A strain wave reducer in a robot's wrist takes its drive from a 9 mm HTD 5M belt through a pulley of 28 teeth. Taking the end face of the reducer's input as datum, the input is 32 mm across with four M3 threads on a 24 mm circle; the belt runs from 0 to 9 mm outward, the fixed reducer case lies 3 mm inward, and a cover closes the space 12.8 mm outward. The belt is slid on from outside after the pulley is fitted. The driving pulley has a flange on both sides of the belt, and keeps it from running off either way. It runs dry, at up to 3,200 rpm and 1.5 N m in both directions, and 500 pulleys are needed a year.

There are under 16 mm between the case and the cover, so the pulley has no hub and screws straight onto the input. A recess of 32 mm, 2 mm deep, centres it. It stands 1 mm off the case and ends 10 mm beyond the input's face. The four M3 heads are sunk 3.5 mm, so nothing stands out toward the cover, and 6.5 mm of metal remains under them.

The belt comes from outside, so the only flange is on the inner side. It is 48 mm across and 1.5 mm thick, just over the belt's back at 46.8 mm. The teeth beside it are 10.5 mm long.

I turn it from 7075, then mill the grooves from the open face. At 1.5 N m the belt pulls only 67 N, so aluminium teeth are enough, and the light part adds little inertia.

The model, in FreeCAD:

```python
"""A5 pulley. Z points outward, to the cover; z = 0 is the pulley's inner face, 2 mm inward from the end face of the reducer's input."""

import math
import FreeCAD as App
import Part
from FreeCAD import Vector

LEAD_IN = 0.5
CLEARANCE = {3: 3.4}
R5_IN_D, R5_BORE = 32, 14
R5_IN_BOLTS = (24, 4, 45)  # circle, count, start
BELT_PITCH = 5
BELT_LAND = 0.57
GROOVE_HEIGHT, GROOVE_R, GROOVE_EDGE_R = 2.16, 1.56, 0.48  # HTD 5M, to JB/T 7512: a round, two flared flanks, and a radius where they meet the land
FLARE = 7
TEETH = 28
Z_AXIS = Vector(0, 0, 1)


def polar(r, angle):
    return Vector(r * math.cos(math.radians(angle)), r * math.sin(math.radians(angle)), 0)


def circle_of(circle, count, start):
    return [polar(circle / 2, start + 360 * k / count) for k in range(count)]


def spun(*corners):
    """A body of revolution about Z, from corners (r, height)."""
    points = [Vector(r, 0, z) for r, z in corners]
    face = Part.Face(Part.makePolygon(points + points[:1]))
    return face.revolve(Vector(0, 0, 0), Z_AXIS, 360)


def pitch_r(teeth):
    return teeth * BELT_PITCH / (2 * math.pi)


def pulley_d(teeth):
    return round(2 * (pitch_r(teeth) - BELT_LAND), 2)


def pulley_outline(teeth):
    """The first groove lies on X."""
    rim, step = pulley_d(teeth) / 2, 360 / teeth
    root = Vector(rim - GROOVE_HEIGHT, 0, 0)
    flank_start = root + Vector(GROOVE_R, 0, 0) + polar(GROOVE_R, 90 + FLARE)

    # the radius between the flank and the land
    along, normal = polar(1, FLARE), polar(1, 90 + FLARE)
    offset = flank_start.dot(normal) + GROOVE_EDGE_R
    center = normal * offset + along * math.sqrt((rim - GROOVE_EDGE_R) ** 2 - offset ** 2)
    angle = math.degrees(math.atan2(center.y, center.x))
    flank_end = center - normal * GROOVE_EDGE_R
    land_start = polar(rim, angle)
    edge_middle = center + polar(GROOVE_EDGE_R, (FLARE - 90 + angle) / 2)

    def opposite(p):
        return Vector(p.x, -p.y, 0)

    tooth = [
        Part.Arc(opposite(land_start), opposite(edge_middle), opposite(flank_end)),
        Part.LineSegment(opposite(flank_end), opposite(flank_start)),
        Part.Arc(opposite(flank_start), root, flank_start),
        Part.LineSegment(flank_start, flank_end),
        Part.Arc(flank_end, edge_middle, land_start),
        Part.Arc(land_start, polar(rim, step / 2), polar(rim, step - angle)),
    ]
    edges = [curve.toShape().rotated(Vector(0, 0, 0), Z_AXIS, k * step) for k in range(teeth) for curve in tooth]
    return Part.Face(Part.Wire(edges))


TOOTH_LENGTH = 11
FLANGE_D, FLANGE = 48, 1.5
LENGTH = 12

# flange
r, c = FLANGE_D / 2, FLANGE / 4
flange = spun((0, 0), (r - c, 0), (r, c), (r, FLANGE - c), (r - c, FLANGE), (0, FLANGE))

# toothed rim, with its outer end chamfered
teeth = pulley_outline(TEETH)
teeth.translate(Vector(0, 0, FLANGE))
teeth = teeth.extrude(Vector(0, 0, TOOTH_LENGTH))
tip = pulley_d(TEETH) / 2 - LEAD_IN
height = LENGTH - FLANGE
teeth = teeth.common(Part.makeCone(tip + height, tip, height, Vector(0, 0, FLANGE)))
pulley = flange.fuse(teeth).removeSplitter()

# stepped bore
seat, bore = R5_IN_D / 2, R5_BORE / 2
pulley = pulley.cut(spun(
    (0, 0), (seat + LEAD_IN, 0), (seat, LEAD_IN), (seat, 2),
    (bore + LEAD_IN, 2), (bore, 2 + LEAD_IN), (bore, LENGTH - LEAD_IN), (bore + LEAD_IN, LENGTH), (0, LENGTH),
))

# counterbored bolt holes
for spot in circle_of(*R5_IN_BOLTS):
    pulley = pulley.cut(Part.makeCylinder(CLEARANCE[3] / 2, LENGTH, spot))
    pulley = pulley.cut(Part.makeCylinder(6 / 2, 3.5, spot + Vector(0, 0, LENGTH - 3.5)))

result = pulley.removeSplitter()
Part.show(result)
```
